A servo in an aircraft's wing moves a control surface through a link that lies outside in the airflow, and this part is the link's middle. The servo's clevis has its pin 25 mm from its end face, and the ball joint on the surface has its ball centre 17 mm from its end face. Both have M2 threads, a little over 7 mm deep, and need 6 mm of engagement. Pin and ball centre are 83.5 mm apart in neutral, and the length must be adjustable at assembly. The stalled servo pushes or pulls with 0.33 N·m / 13.5 mm = 24 N. With two on each aircraft, 200 are needed a year, for outdoor use from −15 to +40 °C.

The length follows from the joints: 83.5 − 25 − 17 + 2 × 6 = 53.5 mm, rounded to 54. One 2 mm wire serves from end to end, so the M2 threads are cut straight into it and no end pieces are needed.

Buckling decides whether that is enough. Taking the thread's 1.5 mm core over the whole 83.5 mm between pivots, steel carries π² × 193,000 × 0.25 / 83.5² = 68 N, nearly three times the servo's 24 N.

Stainless steel 304 suits a part that stays outside. The wire is cut, chamfered 0.2 mm at both ends to start the threads, threaded for 8 mm at each end and blackened. The extra 2 mm of thread is for trimming.

The part in CadQuery (millimetres):

```python
"""Pushrod."""

import math
import cadquery as cq

BALL_Y = 375.5
BALL_Z = 16
SERVO_Y = 292
SERVO_Z = 4.5
SERVO_ARM = 13.5
CLEVIS_LENGTH, BALL_LINK_LENGTH, ROD_D, ROD_GRIP = 25, 17, 2, 6
ROD_SPAN = math.hypot(BALL_Y - SERVO_Y, BALL_Z - SERVO_Z - SERVO_ARM)
ROD_LENGTH = round(ROD_SPAN - CLEVIS_LENGTH - BALL_LINK_LENGTH + 2 * ROD_GRIP)

rod = cq.Workplane("XY").circle(ROD_D / 2).extrude(ROD_LENGTH).edges("%CIRCLE").chamfer(0.2)

result = rod
```
